Design the sloping panel that closes one upper edge of a lifter's lift-off hood, between its top sheet and its upright side sheet. Take the hood's crest as datum. The top sheet's edge lies 243 mm from the machine's middle; it runs level for 102 mm behind the crest, and ahead of it falls along a 3,800 mm radius, 140 mm lower after 1,020 mm, where the front sheet stands. The side sheet's inner face lies 286 mm from the middle, and its upper edge will be cut to suit. Inside, near the rear end, a bulkhead's corner reaches 266 mm from the middle and 36 mm below the crest. The panel sheds rain and takes knocks and a leaning hand, not a person's weight. 150 a year.

The panel has to follow a curved edge and slope at the same time. A double-curved sheet would need a press tool, which 150 a year do not justify, so the shape is kept to a single curvature that plain rolls can make.

It drops 54 mm over the 43 mm between top and side, a band about 69 mm wide. That passes some 7 mm above the bulkhead's corner. The sheet is rolled about the line of its own slope: flat behind the crest, then a radius of about 6,030 mm. Cut by the upright plane at 243 mm, this surface falls the same 140 mm at the front as the top sheet, and stays within about 0.4 mm of it between, close enough for a corner weld.

DC01 sheet, 2 mm thick, is soft enough to roll and thick enough to weld and to take knocks. The laser cuts the blank's edges, so that the rolled panel ends at its neighbours.

The model, in FreeCAD:

```python
"""Right shoulder."""

import math
import FreeCAD as App
import Part
from FreeCAD import Vector

SHEET = 2
HALF = 286
FRONT = 230
HOOD_CREST = (1250, 650)
HOOD_REAR = 1352
HOOD_RADIUS = 3800
HOOD_TOP = 243
HOOD_SHOULDER = 54
Y = Vector(0, 1, 0)
HOOD_RUN, HOOD_ARC = HALF - HOOD_TOP, HOOD_CREST[0] - FRONT
HOOD_DROP = HOOD_RADIUS - math.sqrt(HOOD_RADIUS**2 - HOOD_ARC**2)

# The inside of the right shoulder: rolled about the line of its own slope.
width = math.hypot(HOOD_RUN, HOOD_SHOULDER)
top = Vector(HOOD_TOP, 0, 0)
slope = Vector(HOOD_RUN, 0, -HOOD_SHOULDER) / width
normal = Vector(HOOD_SHOULDER, 0, HOOD_RUN) / width
drop = HOOD_DROP * HOOD_RUN / width
radius = (HOOD_ARC**2 + drop**2) / (2 * drop)
angle = math.asin(HOOD_ARC / radius)
center = top - normal * radius


def roll_point(r, a):
    """A point of the roll's section, at angle a forward of the crest."""
    return center + normal * (r * math.cos(a)) - Y * (r * math.sin(a))


def side_edge(r):
    """The sheet's upper side at radius r, a little longer than the roll."""
    shift = radius * HOOD_SHOULDER / HOOD_RUN
    middle = center + slope * shift
    ellipse = Part.Ellipse(middle + normal * r - slope * shift, middle - Y * r, middle)
    return Part.ArcOfEllipse(ellipse, -0.01, angle + 0.01).toShape()


# flat sheet behind the crest
flat = Part.Face(Part.makePolygon([
    top,
    top + slope * width,
    top + slope * width + normal * SHEET,
    top + normal * SHEET,
    top,
])).extrude(Y * (HOOD_REAR - HOOD_CREST[0]))

# rolled sheet in front of the crest
outer = radius + SHEET
section = Part.Face(Part.Wire([
    Part.Arc(roll_point(radius, 0), roll_point(radius, angle / 2), roll_point(radius, angle)).toShape(),
    Part.LineSegment(roll_point(radius, angle), roll_point(outer, angle)).toShape(),
    Part.Arc(roll_point(outer, angle), roll_point(outer, angle / 2), roll_point(outer, 0)).toShape(),
    Part.LineSegment(roll_point(outer, 0), roll_point(radius, 0)).toShape(),
]))
section.translate(slope * -width)
sheet = section.extrude(slope * 5 * width)

# its sides stand square to the sheet
side = Part.makeRuledSurface(side_edge(radius - 1), side_edge(outer + 1))
band = side.extrude(slope * width)
rolled = sheet.common(band)

result = flat.fuse(rolled).removeSplitter()
Part.show(result)
```
